This part joins a toy robot's head to its torso, keeps the head from turning, and lets a bundle of five thin wires with its plug pass up the middle. With zero at the torso's top face and height measured upward, the torso's wall runs from -1.6 to 0 and the head's floor from 5.5 to 7.1 mm; each wall has a 28.2 mm round hole with two opposite notches, 3.2 wide and reaching 16.1 mm from the axis, and each is split through the hole's middle along the notches, so that its halves close round the part from front and back. These heights hold at the split; the walls slope away from it by their moulding draft, and at the hole's front edge the torso's wall lies 0.25 mm lower and the head's floor 0.18 mm higher. A child may pull 20 N sideways on the head, 88 mm above the torso and 65 mm behind the axis; 100,000 are needed a year, for indoor use.

Both walls close from the sides, so the part can be a one-piece spool with a groove for each wall and needs no screws. I mould it in ABS, parted through its axis, with a slide for the bore.

The journals are 28 mm across. The grooves are 1.85 mm wide at the bottom, 0.25 more than the wall to take in its slope, and open to 2.4 at the rim, which leads the shells in. The collar between them is 32 mm across and fills the gap between head and torso.

The pull twists the neck with 20 N × 65 mm = 1.3 N m. Two keys, 3 mm wide, cross each groove and take it at about 15 mm radius: 43 N each, or about 15 MPa on the key's side. Bending is mild: 20 N × 88 mm on the 28 mm tube gives about 2 MPa. That leaves room for a bore of 24.5 mm, which passes the plug.

The model, in FreeCAD:

```python
"""Neck. A spool on Y, from the top of the torso; its grooves grip the walls of torso and head."""

import math

import FreeCAD as App
import Part
from FreeCAD import Vector

WALL = 1.6
THIN = 1.5
PIN_DRAFT = 0.6
NECK_D, NECK_H, NECK_JOURNAL, NECK_BORE, NECK_KEY = 32, 5.5, 28, 24.5, 3


def tan(angle):
    return math.tan(math.radians(angle))


def post(tip, root, d, draft=PIN_DRAFT):
    """d across at its tip, and wider by its draft toward its root."""
    height = root - tip
    return Part.makeCone(d / 2, d / 2 + height * tan(draft), height, Vector(0, tip, 0), Vector(0, 1, 0))


def turned(profile):
    """A profile of (radius, y) turned about Y."""
    points = [Vector(x, y, 0) for x, y in profile]
    section = Part.Face(Part.makePolygon(points + points[:1]))
    return section.revolve(Vector(0, 0, 0), Vector(0, 1, 0), 360)


def neck_bore():
    return post(-2 * WALL - 2, NECK_H + 8 * WALL + 20, NECK_BORE)


r, j, groove = NECK_D / 2, NECK_JOURNAL / 2, WALL + 0.25
foot = [(0, -groove - THIN - 1.2), (r, -groove - THIN), (r, -groove - 0.5), (j, -groove), (j, 0), (r, 0.05)]
head = [(x, NECK_H - y) for x, y in foot[::-1]]
neck = turned(foot + head)
keys = [
    Part.makeBox(2 * (r - 0.1), WALL + 1.2, NECK_KEY, Vector(-r + 0.1, y - WALL / 2 - 0.6, -NECK_KEY / 2))
    for y in (-WALL / 2, NECK_H + WALL / 2)
]
neck = neck.multiFuse(keys).removeSplitter()
neck = neck.cut(neck_bore()).removeSplitter()

result = neck
Part.show(result)
```
